A drone stands on two tubular skids. Each end of a skid gets one of these parts, to soften the landing and close the tube.

- Skid: carbon tube, 12 mm outside and 10 mm inside, cut square. It is 440 mm long, held by the leg joint over its middle 44 mm and stiffened by a 14 mm carbon sleeve over its middle 200 mm.
- The joint between skid and leg reaches 9.4 mm below the tube's axis and must stay off the ground.
- Load: 42 N each when standing. In a hard landing, at 2 g, up to 167 N on one part, at its tip or underside; that is then the skid's whole load.
- It must stay on when the skid drags through grass, and come off by hand when worn.
- Sun, water, frost.
- 1200 a year.

Ground clearance under load sets the diameter. 22 mm would lift the tube's axis to 11 mm, 1.6 mm more than the leg joint's reach, and that is too little: at 42 N on each end the skid bends by about 1.4 mm (carbon at 70 GPa) and the rubber would give about 0.7 mm, so the joint would be some 0.5 mm short and touch hard ground. In a hard landing it would be worse: 167 N shared by both ends bends the skid by 2.9 mm and would press the rubber in by some 1.5 mm, 4.4 mm together. So the bumper is 32 mm wide, which holds the joint 6.6 mm up without load. Its wall round the tube is 10 mm thick instead of 5 mm, so the rubber gives up to twice as much: 1.4 + 1.4 = 2.8 mm when standing, which leaves 3.8 mm, and 2.9 + 3.0 = 5.9 mm in a hard landing, which leaves 0.7 mm; with all of it on one end, the joint comes about as low. EPDM stands up to sun, water and frost.

The bumper is pushed on, without glue. Its bore is 11.4 mm on a 12 mm tube and 23 mm deep, so it grips by stretch over a good length and still pulls off by hand. An 0.8 mm bevel at the mouth starts it on the sharp carbon edge.

Outside, it swells from 16 mm at the mouth to 32 mm, then closes in a hemisphere. The slim mouth slides through grass, and the flank behind it rises at no more than 46° to the tube, so that stems slip over it. The round nose puts 12 mm of solid rubber before the tube's end.

The widest line lies 19 mm from the mouth, and the two-part mould is split there, so both sides draw freely.

The model, in build123d:

```python
"""Skid bumper."""

from build123d import *

BUMPER_D, BUMPER_MOUTH, BUMPER_BORE, BUMPER_WAIST, BUMPER_DEPTH = 32, 16, 11.4, 19, 23  # the diameter keeps the leg joint off the ground in a hard landing; waist: from the mouth to the widest line

r = BUMPER_D / 2
with BuildPart() as bumper:
    with BuildSketch(Plane.XZ):
        with BuildLine():
            Polyline((0, BUMPER_WAIST + r), (0, BUMPER_DEPTH), (BUMPER_BORE / 2, BUMPER_DEPTH), (BUMPER_BORE / 2, 0.8), (BUMPER_BORE / 2 + 0.8, 0), (BUMPER_MOUTH / 2, 0))
            TangentArc((r, BUMPER_WAIST), (BUMPER_MOUTH / 2, 0), tangent=(0, -1))
            TangentArc((r, BUMPER_WAIST), (0, BUMPER_WAIST + r), tangent=(0, 1))
        make_face()
    revolve(axis=Axis.Z)

result = bumper.part
```
